A chain of air bellows lies along the back of each finger of a therapy glove. A short block ends it at the fingertip, and a longer one at the wrist end. One part, from inside the glove, must fasten either block to the cloth.

Measured from the middle of the fastening on the block's underside, with +Y toward the fingertip and Z up:

- Both blocks have floor windows 8.2 mm wide, from Y = ±1.6 to ±3.3, with sills outside them topped at Z = 3.8. Between them is a blind slot, 8.2 by 1.1 mm and 1.2 mm deep.
- The 2 mm cloth below Z = 0 has one opening, 8 by 6.6 mm.
- The bellows pushes the block with 16 N, 10 mm above the cloth, and tries to tilt it.
- Above the cloth, stay within Y = ±4.4 and below Z = 5.5, clear of folds and fittings. Inside the glove, Y = -14 to +5 and 14 mm of width are free.
- The skin is one soft lining away.
- Yearly need: 300,000. Blocks are pressed on by hand.

Tilt decides this part. 16 N at 10 mm is 0.16 N m, and the fastening above the cloth may be only 8.8 mm long. Inside the glove there is room toward the wrist, so the plate runs back: it reaches from Y = 4.1 to -11.9, 16 mm in all, and spreads the tilt over more cloth. The price is that some cloth under the last bellows can't bend.

Two snap legs, 8 mm wide, catch 0.45 mm over the sills. A 1 mm key stands between them and thickens to 1.6 mm at its root. It has less play than the legs, so it takes the push at about 2 MPa in shear. Legs and key all pass through the single opening.

The plate is 12 mm wide and 1.6 mm thick, with 4 mm corners and a rounded underside for the skin's sake. Its top squeezes the cloth to 1.3 mm. Injection-moulded ABS gives springy legs at a low price, and one mould serves both ends of the chain.

The model, in CadQuery:

```python
"""End foot."""

import math
import cadquery as cq

CLOTH = 2  # knit-faced neoprene
SILL_H = 3.8
DRAFT = 1
CATCHES = {"inlet": (11.2, 17.8), "block": (1.1, 16.9), "cap": (1.1, 7.7)}
LEG_W, LEG_T, LEG_PLAY, LEG_BARB, LEG_HEAD = 8, 1.1, 0.1, 0.45, 1.1
LEG_TIP_T = 0.9
FOOT_KEY_T, FOOT_KEY_ROOT, FOOT_KEY_H = 1, 1.6, 1
FOOT_W, FOOT_T, FOOT_R, FOOT_TOE, END_FOOT_L, SQUEEZE = 12, 1.6, 4, 0.8, 16, 0.7


def tan(degrees):
    return math.tan(math.radians(degrees))


def span(kind):
    """How far apart the sills are that a foot catches on."""
    return CATCHES[kind][1] - CATCHES[kind][0]


FOOT_TOP = SQUEEZE - CLOTH


def foot_plate(outline):
    """A plate inside the cloth, smooth toward the skin, under a floor that stands on z = 0."""
    return (
        cq.Workplane("XY", origin=(0, 0, FOOT_TOP))
        .placeSketch(outline)
        .extrude(-FOOT_T, taper=DRAFT)
        .faces("<Z")
        .edges()
        .fillet(0.8)
    )


kind = "cap"
length = END_FOOT_L

face, key, lean = span(kind) / 2 - LEG_PLAY, FOOT_KEY_T / 2, (SILL_H + LEG_HEAD - FOOT_TOP) * tan(DRAFT / 2)
back, tip, top, root = face - LEG_TIP_T, face + LEG_PLAY + LEG_BARB, SILL_H + LEG_HEAD, FOOT_TOP - 0.2
outline = (
    cq.Sketch()
    .push([(0, span(kind) / 2 + FOOT_TOE - length / 2)])
    .rect(FOOT_W, length)
    .reset()
    .vertices()
    .fillet(FOOT_R)
)
side = (
    cq.Workplane("YZ")
    .polyline([
        (0, root), (face + 0.35, root), (face + 0.35, FOOT_TOP), (face, FOOT_TOP), (face, SILL_H), (tip, SILL_H), (tip - 0.01, SILL_H + 0.2), (face, top),
        (back + 0.3, top), (back, top - 0.4), (face - LEG_T - lean, FOOT_TOP), (FOOT_KEY_ROOT / 2, FOOT_TOP), (key, -2 * LEG_PLAY), (key - 0.01, FOOT_KEY_H - 0.3),
        (key - 0.2, FOOT_KEY_H), (0, FOOT_KEY_H),
    ])
    .close()
    .extrude(LEG_W, both=True)
    .edges("|X")
    .edges(cq.selectors.BoxSelector((-LEG_W, 0, FOOT_TOP - 0.01), (LEG_W, face + 0.01, FOOT_TOP + 0.01)))
    .fillet(0.3)
    .mirror("XZ", union=True)
)
front = (
    cq.Workplane("XZ")
    .polyline([
        (-LEG_W / 2, root), (LEG_W / 2, root), (LEG_W / 2 - lean, top - 0.6), (LEG_W / 2 - 0.5, top),
        (-LEG_W / 2 + 0.5, top), (-LEG_W / 2 + lean, top - 0.6),
    ])
    .close()
    .extrude(length, both=True)
)

result = side.intersect(front).union(foot_plate(outline))
```
